A mower's drive wheel must come off its axle's end for service without disturbing the axle. This piece joins the two. Its face toward the wheel is z = 0, and z points outward.

- Axle end: 9.94 mm round, one flat 3.97 mm from the axis, ending at z = -0.5. The axle's shoulder stands at z = -14.
- An M5 screw with a 15 mm washer, 1.2 mm thick, holds it to the axle from outside.
- Wheel: a 4 mm web with a 19.4 mm centre hole and three 4.4 mm holes on a 34 mm circle, for M4 × 10 screws.
- Torque up to 6 N m either way; radial load up to 118 N at z = -4.
- Outdoors, wet.
- Yearly need: 200,000.

The torque passes through one flat, so its length decides the neck. At 6 N m the loaded half of the flat takes about 3 kN. Over the 13.5 mm that engage, the pressure rises to about 150 MPa at the edge, close to the yield of A380 but only at peak torque. A plain 6 mm flange would engage 5.5 mm and see over 360 MPa, so the neck runs the full 14 mm back to the shoulder.

A380 is die-cast to shape with drafted flange and neck. The flatted bore is then broached, and three M4 holes are drilled and tapped. On their 17 mm radius each screw takes 118 N.

A ring 19.2 mm across and 2.5 mm high centres the wheel. The washer sits inside it, on the 16 mm floor. The flange is 43 mm across, which leaves metal round the threads.

The part in CadQuery (millimetres):

```python
"""Wheel hub."""

import cadquery as cq

WHEEL_Y = 171
HUB_Y = 157
HUB_PCD = 34


def flatted(d, flat, z0, z1):
    """A round with one flat, which lies at x = flat."""
    height = abs(z1 - z0)
    beyond_flat = cq.Workplane("XY", origin=(flat, 0, min(z0, z1) - 1)).box(
        d, 2 * d, height + 2, centered=(False, True, False)
    )
    return cq.Workplane("XY", origin=(0, 0, min(z0, z1))).circle(d / 2).extrude(height).cut(beyond_flat)


AXLE_END_D = 10
AXLE_FLAT = 4
HUB_T = 6
WHEEL_SPIGOT = 9.6
WHEEL_HUB = (AXLE_END_D, AXLE_FLAT, HUB_PCD, WHEEL_Y - HUB_Y, WHEEL_SPIGOT)


def hub(bore, flat, pitch_d, length, spigot):
    """A flange with a flatted bore; its face lies on z = 0, its neck below, and a spigot above centres what it carries."""
    r = pitch_d / 2 + 4.5
    return (
        cq.Workplane("XZ")
        .polyline([(0, 0), (spigot - 1.6, 0), (spigot - 1.5, 2.5), (spigot - 0.5, 2.5), (spigot - 0.05, 2), (spigot, 0),
                   (r, 0), (r - 0.25, -HUB_T), (bore / 2 + 4, -HUB_T), (bore / 2 + 3.5, -length), (0, -length)])
        .close()
        .revolve(360, (0, 0, 0), (0, 1, 0))
        .cut(flatted(bore + 0.06, flat + 0.03, -length, 0))
        .copyWorkplane(cq.Workplane("XY"))
        .polarArray(pitch_d / 2, 0, 360, 3)
        .hole(4)
    )


result = hub(*WHEEL_HUB)
```
